- This head guides three gripper jaws radially, at -90, 30 and 150°. Heights are from its seat on the cylinder body.
- Body: pilot 41.9 across, 2 high; M4 × 10 socket screws on a 53 circle at the jaw angles; 3 mm pin on that circle at 0°, standing 3 high.
- Jaws: hardened feet 15.92 wide and 6.92 high, undersides at 6.54; 7.98 wide above the foot. Travel is 4, from an outer end at radius 36.5.
- Cam: three arms 14 wide, 35 across, moving between heights 2.5 and 15.7.
- Cover plate: 41.6 across, from 16 to 18, held by M3 × 8 screws on a 32 circle, midway between jaws.
- M4 screws to the robot pass down on the 53 circle, also midway.
- Load on each jaw: 142 N radially at height 57, and 231 N upward from the cam.
- Greased slides, workshop dust. 1,200 a year.

Hardened feet need a hard, smooth partner, and the head is on a robot's wrist, so I use hard-anodised 6061-T6. It is turned from bar, then the pocket, slots and nearly all holes are milled in one set-up, which keeps the jaws on one centre.

The slots are 16 × 7 mm with their floor at 6.5. After coating, about 0.05 mm of play remains. An 8.3 mm neck clears the jaw. The lips above the foot are 4.5 mm thick, but thin to 2.5 under the cover plate and 2.2 at the bevelled rim; the rim needs a proof load with long fingers.

The cam's pocket has 17 mm wide arms reaching radius 18.5, which leaves metal between them for the M3 threads. The body screws sit in counterbores under the slots, below the jaws' feet, so they must go in before the jaws.

CAD program (CadQuery, mm):

```python
"""Guide. Head with three radial T-slots round the cam's pocket."""

from math import atan2, cos, degrees, hypot, radians, sin, tan
import cadquery as cq

JAW_ANGLES = (-90, 30, 150)
HOLE_ANGLES = tuple(angle + 60 for angle in JAW_ANGLES)
EDGE = 0.3  # broken edges
LEAD_IN = 0.5  # chamfers that lead one piece into another
DRILL_POINT = 140  # degrees, at the bottom of blind holes
REAM_STOCK, REAM_CLEAR = 0.2, 1  # a reamed hole is drilled so much smaller and deeper
PITCH = {3: 0.5, 4: 0.7, 5: 0.8}  # ISO metric coarse
PILOT_D = 42
BOLT_CIRCLE = 53
M4_CLEAR = 4.5
PIN_D = 3
PIN_ANGLE = 0
PIN_PLAY = 0.03
GUIDE_D, GUIDE_H = 73, 18
BEVEL_W, BEVEL_ANGLE, RIM_CHAMFER = 4, 30, 0.8
SLOT_W, SLOT_H, SLOT_Z = 16, 7, 6.5  # the wide part of a T-slot and its floor
SLOT_NECK_W, RELIEF_DEPTH = 8.3, 0.6
MOUNT_BORE_D = 8  # for ISO 4762 M4 heads
MOUNT_BORE_L = 8
PILOT_RECESS = 2.2
POCKET_GAP, POCKET_R, POCKET_CORNER = 1.5, 18.5, 4.5  # room round the cam
GUIDE_SCREW_SEAT = 2.2
GUIDE_SCREW_BORE = 7.5
PIN_HOLE_L = 4
PLATE_D = 42
PLATE_T = 2
PLATE_SCREW = 3
PLATE_SCREW_CIRCLE = 32
PLATE_THREAD_L = 7.5
PLATE_DRILL_L = 9
JAW_L = 21
JAW_R = GUIDE_D / 2 - JAW_L  # inner end when closed
ARM_W = 14
CROTCH_R = 16


def polar(radius, angle, z=0):
    return (radius * cos(radians(angle)), radius * sin(radians(angle)), z)


def core(thread):
    """Tap drill of a coarse thread."""
    return round(thread - PITCH[thread], 1)


def point_length(d):
    return d / 2 / tan(radians(DRILL_POINT / 2))


def drilled(*steps, mouth=EDGE):
    """The room of a blind hole under z = 0: (diameter, depth) steps, a chamfered mouth and the drill's point."""
    outline, top = [(0, 0), (steps[0][0] / 2 + mouth, 0)], mouth
    for d, depth in steps:
        outline += [(d / 2, -top), (d / 2, -depth)]
        top = depth
    outline.append((0, -top - point_length(steps[-1][0])))
    return cq.Workplane("XZ").polyline(outline).close().revolve(360, (0, 0, 0), (0, 1, 0))


def tapped(thread, length, depth):
    return drilled((thread, length), (core(thread), depth))


def reamed(nominal, depth, over=0):
    return drilled((nominal + over, depth), (nominal - REAM_STOCK, depth + REAM_CLEAR))


def from_axis(edge):
    return hypot(edge.Center().x, edge.Center().y)


def three_arms(width, length, height, crotch, corner):
    """Prism with one arm toward each jaw and round crotches between them."""
    tip_r, tip_angle = hypot(length, width / 2), degrees(atan2(width / 2, length))
    crotch_r = width / 2 / sin(radians(60))
    outline = []
    for angle in JAW_ANGLES:
        outline += [polar(crotch_r, angle - 60), polar(tip_r, angle - tip_angle), polar(tip_r, angle + tip_angle)]
    return (
        cq.Workplane("XY")
        .polyline(outline)
        .close()
        .extrude(height)
        .edges("|Z")
        .filter(lambda edge: from_axis(edge) < crotch_r + 0.1)
        .fillet(crotch)
        .edges("|Z")
        .filter(lambda edge: from_axis(edge) > tip_r - 0.1)
        .fillet(corner)
    )


recess_z = GUIDE_H - PLATE_T
guide = (
    cq.Workplane("XZ")
    .polyline([
        (0, PILOT_RECESS), (PILOT_D / 2, PILOT_RECESS), (PILOT_D / 2, 0), (GUIDE_D / 2, 0),
        (GUIDE_D / 2, GUIDE_H - BEVEL_W * tan(radians(BEVEL_ANGLE))), (GUIDE_D / 2 - BEVEL_W, GUIDE_H),
        (PLATE_D / 2, GUIDE_H), (PLATE_D / 2, recess_z), (0, recess_z),
    ])
    .close()
    .revolve(360, (0, 0, 0), (0, 1, 0))
    .faces("<Z").edges(cq.selectors.RadiusNthSelector(1)).chamfer(RIM_CHAMFER)
    .faces(">Z").edges(cq.selectors.RadiusNthSelector(0)).chamfer(EDGE)
    .faces("<Z").edges(cq.selectors.RadiusNthSelector(0)).chamfer(LEAD_IN)
)

# Pocket for the cam
inside = PLATE_D / 2 - 1
guide = (
    guide.cut(three_arms(ARM_W + 2 * POCKET_GAP, POCKET_R, GUIDE_H, CROTCH_R - POCKET_GAP, POCKET_CORNER))
    .edges(cq.selectors.BoxSelector(
        (-inside, -inside, recess_z - 0.1), (inside, inside, recess_z + 0.1), boundingbox=True))
    .chamfer(LEAD_IN)
)

# T-slots, relieved under the middle of each foot
neck = (
    cq.Workplane("XY", origin=(JAW_R, 0, SLOT_Z - RELIEF_DEPTH))
    .box(GUIDE_D / 2, SLOT_NECK_W, GUIDE_H, centered=(False, True, False))
)
slot = (
    cq.Workplane("XY", origin=(JAW_R, 0, SLOT_Z))
    .box(GUIDE_D / 2, SLOT_W, SLOT_H, centered=(False, True, False))
    .union(neck)
)
for angle in JAW_ANGLES:
    guide = guide.cut(slot.rotate((0, 0, 0), (0, 0, 1), angle))

# Counterbored mounting holes
mount_hole = drilled((MOUNT_BORE_D, MOUNT_BORE_L), (M4_CLEAR, GUIDE_H))
for angle in HOLE_ANGLES:
    guide = guide.cut(mount_hole.translate(polar(BOLT_CIRCLE / 2, angle, GUIDE_H)))

# Seats of the guide screws, threads of the plate screws and the pin's hole
guide = (
    guide.copyWorkplane(cq.Workplane("XY", origin=(0, 0, SLOT_Z)))
    .pushPoints([polar(BOLT_CIRCLE / 2, angle) for angle in JAW_ANGLES])
    .cboreHole(M4_CLEAR, GUIDE_SCREW_BORE, SLOT_Z - GUIDE_SCREW_SEAT)
)
plate_thread = tapped(PLATE_SCREW, PLATE_THREAD_L, PLATE_DRILL_L)
for angle in HOLE_ANGLES:
    guide = guide.cut(plate_thread.translate(polar(PLATE_SCREW_CIRCLE / 2, angle, recess_z)))
pin_hole = reamed(PIN_D, PIN_HOLE_L, PIN_PLAY).rotate((0, 0, 0), (1, 0, 0), 180)
guide = guide.cut(pin_hole.translate(polar(BOLT_CIRCLE / 2, PIN_ANGLE)))

result = guide
```
